- Right-hand wall of the housing behind a robot console, with half of its rear end. It closes in drawer, cables and pedestal.
- Datum: centreline x 0, console front y 0, floor z 0. Deck at z 130, console back at y 265, platform end at y 1586; equipment reaches x 150, at z 140 to 232.
- Flat covers lie on it at z 760, held by M4 screws at (160, 325), (160, 762), (160, 842), (160, 1480) and (70, 1566).
- Cable clips hang under the top flange on clinched M5 studs at (165, 360) and (165, 640), which need 5 mm holes.
- Deck threads M5 at (160, 400), (160, 680), (160, 1120), (160, 1440) and (80, 1566), tightened after the wall is in place.
- A removable panel covers y 326 to 1520, z 142 to 750. M4 screws at y 374 and 1468, z 154 and 731; headed studs (neck 5, head 8.5) at y 520 and 1320, z 731.
- Two connector plates, 60 x 140, sit on the rear at x 65, z 260 and 650. Each has four M4 screws, 21 mm to either side of its middle and 60 mm above and below it.
- Pallet trucks pass the rear corner. 200 a year.

One 2 mm DC01 sheet forms the side at x 177 and half of the rear end, joined by a rolled corner of 50 mm radius that leaves no sharp edge towards the trucks. Flanges 30 mm wide turn inwards at top and bottom to meet covers and deck. They stop short of the corner, because a flange can't be folded round a curve on a press brake.

Behind the panel a large window, 1144 x 538 mm, opens the housing for service; the long row of deck screws is tightened through it. A frame remains for the panel's screws. Two keyholes, with 10 mm entries 8 mm above their seats, let the panel hang while its screws are out.

Openings of 38 x 100 mm sit behind the connector plates. Cover, panel and plate screws all meet 5.4 mm holes for clinched M4 nuts, as the inside is hard to reach once the covers are on.

The part in CadQuery (millimetres):

```python
"""Housing side right."""

import cadquery as cq

CLEAR = {3: 3.4, 4: 4.5, 5: 5.5, 6: 6.6, 8: 9, 10: 11, 12: 13.5}
CLINCH_HOLE, STUD_HOLE = 5.4, 5  # for self-clinching M4 nuts and M5 studs
BEAM_H = 100
BAR_H = 20
SPINE_T = 5
DECK_T = 5
BAR_TOP = BEAM_H + BAR_H
SPINE_TOP = BAR_TOP + SPINE_T
DECK_TOP = SPINE_TOP + DECK_T
SHEET, BEND = 2, 2
CONSOLE_DEPTH = 265
CORNER = 50
HOUSING_HALF, HOUSING_END, HOUSING_TOP, HOUSING_FLANGE = 177, 1583, 760, 30
SIDE_PANEL_Y, SIDE_PANEL_Z = (326, 1520), (142, 750)
SIDE_SCREWS = [(y, z) for y in (374, 1468) for z in (154, 731)]
PANEL_STUDS = [(y, 731) for y in (520, 1320)]
PANEL_LIFT = 8
HOUSING_SCREWS = [(160, y) for y in (400, 680, 1120, 1440)] + [(80, 1566)]
COVER_SCREWS = ([(160, 325), (160, 762)], [(160, 842), (160, 1480), (70, 1566)])
FLANGE_CLIPS = [(165, 360), (165, 640)]  # studs under the top flanges
PORT_X, PORT_Z = 65, (260, 650)  # connector plates in the end wall
PORT_SCREWS = [(21, -60), (-21, -60), (21, 60), (-21, 60)]

x, z0, z1, flange = HOUSING_HALF, DECK_TOP, HOUSING_TOP, HOUSING_FLANGE
straight, across, turn = HOUSING_END - CORNER - 6, x - CORNER - 6, SHEET + BEND


def rolled(y_start, x_end, bottom, top):
    """The side and end walls with the rolled corner between them."""
    return (
        cq.Workplane("XY", origin=(0, 0, bottom))
        .moveTo(x, y_start)
        .lineTo(x, HOUSING_END - CORNER)
        .tangentArcPoint((x - CORNER, HOUSING_END), relative=False)
        .lineTo(x_end, HOUSING_END)
        .lineTo(x_end, HOUSING_END - SHEET)
        .lineTo(x - CORNER, HOUSING_END - SHEET)
        .threePointArc(
            (
                x - CORNER + (CORNER - SHEET) * 0.5**0.5,
                HOUSING_END - CORNER + (CORNER - SHEET) * 0.5**0.5,
            ),
            (x - SHEET, HOUSING_END - CORNER),
        )
        .lineTo(x - SHEET, y_start)
        .close()
        .extrude(top - bottom)
    )


def channel(plane, web):
    """The section of a wall with its outside at web and a flange at the bottom and top."""
    return (
        plane.moveTo(web - flange, z0)
        .lineTo(web - turn, z0)
        .tangentArcPoint((web, z0 + turn), relative=False)
        .lineTo(web, z1 - turn)
        .tangentArcPoint((web - turn, z1), relative=False)
        .lineTo(web - flange, z1)
        .lineTo(web - flange, z1 - SHEET)
        .lineTo(web - turn, z1 - SHEET)
        .tangentArcPoint((web - SHEET, z1 - turn), relative=False)
        .lineTo(web - SHEET, z0 + turn)
        .tangentArcPoint((web - turn, z0 + SHEET), relative=False)
        .lineTo(web - flange, z0 + SHEET)
        .close()
    )


wall = (
    rolled(CONSOLE_DEPTH, 0.5, z0 + turn + 2, z1 - turn - 2)
    .union(rolled(straight + 3, across + 3, z0, z1))
    .union(
        channel(cq.Workplane("XZ", origin=(0, CONSOLE_DEPTH, 0)), x)
        .extrude(-(straight - CONSOLE_DEPTH))
    )
    .union(
        channel(cq.Workplane("YZ", origin=(0.5, 0, 0)), HOUSING_END)
        .extrude(across - 0.5)
    )
)

side_wall = cq.Workplane("YZ", origin=(x - SHEET, 0, 0))
end_wall = cq.Workplane("XZ", origin=(0, HOUSING_END, 0))
top_flange = cq.Workplane("XY", origin=(0, 0, z1 - SHEET))
bottom_flange = cq.Workplane("XY", origin=(0, 0, z0))

# behind the panels and plates
y_low, y_high = SIDE_PANEL_Y[0] + 25, SIDE_PANEL_Y[1] - 25
z_low, z_high = SIDE_PANEL_Z[0] + 32, SIDE_PANEL_Z[1] - 38
wall = wall.cut(
    side_wall.pushPoints([((y_low + y_high) / 2, (z_low + z_high) / 2)])
    .rect(y_high - y_low, z_high - z_low)
    .extrude(SHEET)
    .edges("|X")
    .fillet(20)
)
for z in PORT_Z:
    wall = wall.cut(
        end_wall.pushPoints([(PORT_X, z)])
        .rect(38, 100)
        .extrude(SHEET)
        .edges("|Y")
        .fillet(5)
    )

wall = (
    wall.cut(side_wall.pushPoints(SIDE_SCREWS).circle(CLINCH_HOLE / 2).extrude(SHEET))
    .cut(
        top_flange.pushPoints(COVER_SCREWS[0] + COVER_SCREWS[1])
        .circle(CLINCH_HOLE / 2)
        .extrude(SHEET)
    )
    .cut(top_flange.pushPoints(FLANGE_CLIPS).circle(STUD_HOLE / 2).extrude(SHEET))
    .cut(
        side_wall.pushPoints([(y, z + (0.25 + PANEL_LIFT) / 2) for y, z in PANEL_STUDS])
        .slot2D(PANEL_LIFT - 0.25 + 5.5, 5.5, 90)
        .extrude(SHEET)
    )
    .cut(
        side_wall.pushPoints([(y, z + PANEL_LIFT) for y, z in PANEL_STUDS])
        .circle(10 / 2)
        .extrude(SHEET)
    )
    .cut(
        end_wall.pushPoints([(PORT_X + u, z + v) for z in PORT_Z for u, v in PORT_SCREWS])
        .circle(CLINCH_HOLE / 2)
        .extrude(SHEET)
    )
    .cut(bottom_flange.pushPoints(HOUSING_SCREWS).circle(CLEAR[5] / 2).extrude(SHEET))
)

result = wall
```
